Design the lid that closes the removable battery of a worn exoskeleton against dust and splashes. The case is 176 × 112 mm outside with 2 mm walls, and takes four 2.9 mm tapping screws at (±82, ±50) from its centre, in corner bosses that begin 2 mm inside its open edge. Inside lies a 0.79 kg cell pack, which begins 3.9 mm in from the battery's outer face and presses on the lid only through four sponge cushions; it has two channels 6 mm wide and 6 mm deep along its length, at y = ±20.5. A 10 × 22 mm connector sits at (77, −30), with a flange that bears on the lid's inner face on three sides, but not on the side toward the middle. At the edge beside it, a coding rib in the battery's seat, 6 mm wide and 2.2 mm deep, must pass; the case has a wall 1.5 mm thick round the rib's way. The outer face slides into that seat, so nothing may stand out of it. 100 a year.

At 100 a year this is a powder print in PA12, of the flame-retardant grade because of the cells, smoothed and painted.

The plate is 2.5 mm thick, which leaves 1.4 mm free under the pack. Two ribs, 2 mm wide and 6 mm high, stiffen it along 146 mm; they stand in the pack's channels, so they cost no depth. A lip 2 mm high and 1.2 mm thick goes inside the case walls with 0.3 mm of play a side and is bonded in, which makes the seal along the walls. It is broken only at the coding rib's notch, where the plate itself is bonded to the case's wall round the notch. Two powder prints 172 mm long can differ by 0.3%, which is 0.5 mm: a play of 0.1 mm a side, 0.2 mm in all, could keep the lid out, while 0.3 mm gives 0.6 mm in all. Where the prints differ the other way, the gap grows to 0.6 mm a side, so the adhesive is a two-part epoxy paste, which fills it.

At the corners the lip grows into solid pads. The 6 mm screw recesses go right through the plate and the heads clamp on these pads, so a 2.4 mm head ends just below the outer face. The screw holes lie inside the lip's seam, so the pads must be bonded to the case's bosses too; otherwise water can pass under the heads to the cells. The connector's opening has 0.2 mm of play a side. The flange doesn't cover this gap on the side toward the middle, so the flange must be bonded down and the gap filled with adhesive all round. A notch at the edge, 0.5 mm wider a side than the coding rib, lets the rib pass. A 1 mm chamfer round the outer face leads the battery into its seat.

The part in CadQuery (millimetres):

```python
"""Battery lid."""

import math
import cadquery as cq

CLEAR = {2: 2.4, 2.5: 2.9, 3: 3.4, 4: 4.5, 5: 5.5}  # clearance holes, ISO 273
BOND = 0.3  # play on each side of the lip, which is bonded into the case; the two prints can differ by 0.5 in length
BATTERY_W = 176
BATTERY_H = 112
BATTERY_WALL = 2
BATTERY_SCREWS = [(x, y) for y in (50, -50) for x in (82, -82)]
BATTERY_BOSS = 4.2
LID_T = 2.5
LID_LIP = 2
LID_RIB = 6
BATTERY_KEY = (2.2, 6, 10)  # depth, width and height of the rib that stops a turned battery short of the blades
CELL_PITCH = 20.5
PACK_L = 146
PACK_X = -3.4
BLADES = (77, -30)


def battery_key(more=0.0):
    return (
        cq.Workplane("XY")
        .box(BATTERY_KEY[0] + more + 1, BATTERY_KEY[1] + 2 * more, LID_T + LID_LIP, centered=(False, True, False))
        .translate((BATTERY_W / 2 - BATTERY_KEY[0] - more, BLADES[1], 0))
    )


def battery_room(less=0.0):
    return (
        cq.Workplane("XY", origin=(0, 0, LID_T))
        .rect(BATTERY_W - 2 * (BATTERY_WALL + less), BATTERY_H - 2 * (BATTERY_WALL + less))
        .extrude(LID_LIP)
        .edges("|Z")
        .fillet(1)
    )


def battery_corner(x, y, size=20):
    out = size / 2 - BATTERY_BOSS
    return (
        cq.Workplane("XY", origin=(x + math.copysign(out, x), y + math.copysign(out, y), LID_T))
        .rect(size, size)
        .extrude(LID_LIP)
        .edges("|Z")
        .fillet(1)
    )


lip = battery_room(BOND).cut(battery_room(BOND + 1.2))
for centre in BATTERY_SCREWS:
    lip = lip.union(battery_corner(*centre).intersect(battery_room(BOND)))
lip = lip.cut(battery_key(2 + BOND))

# ribs that stand in the pack's channels
ribs = (
    cq.Workplane("XY", origin=(PACK_X, 0, LID_T))
    .pushPoints([(0, CELL_PITCH), (0, -CELL_PITCH)])
    .rect(PACK_L, 2)
    .extrude(LID_RIB)
)

lid = (
    cq.Workplane("XY")
    .rect(BATTERY_W, BATTERY_H)
    .extrude(LID_T)
    .edges("|Z")
    .fillet(3)
    .faces("<Z")
    .edges()
    .chamfer(1)
    .union(lip)
    .union(ribs)
    .faces("<Z")
    .workplane(origin=(0, 0, 0))
    .pushPoints(BATTERY_SCREWS)
    .cboreHole(CLEAR[3], 6, LID_T)
    .cut(cq.Workplane("XY", origin=(*BLADES, 0)).rect(10.4, 22.4).extrude(LID_T))
    .cut(battery_key(0.5))
)

result = lid
```
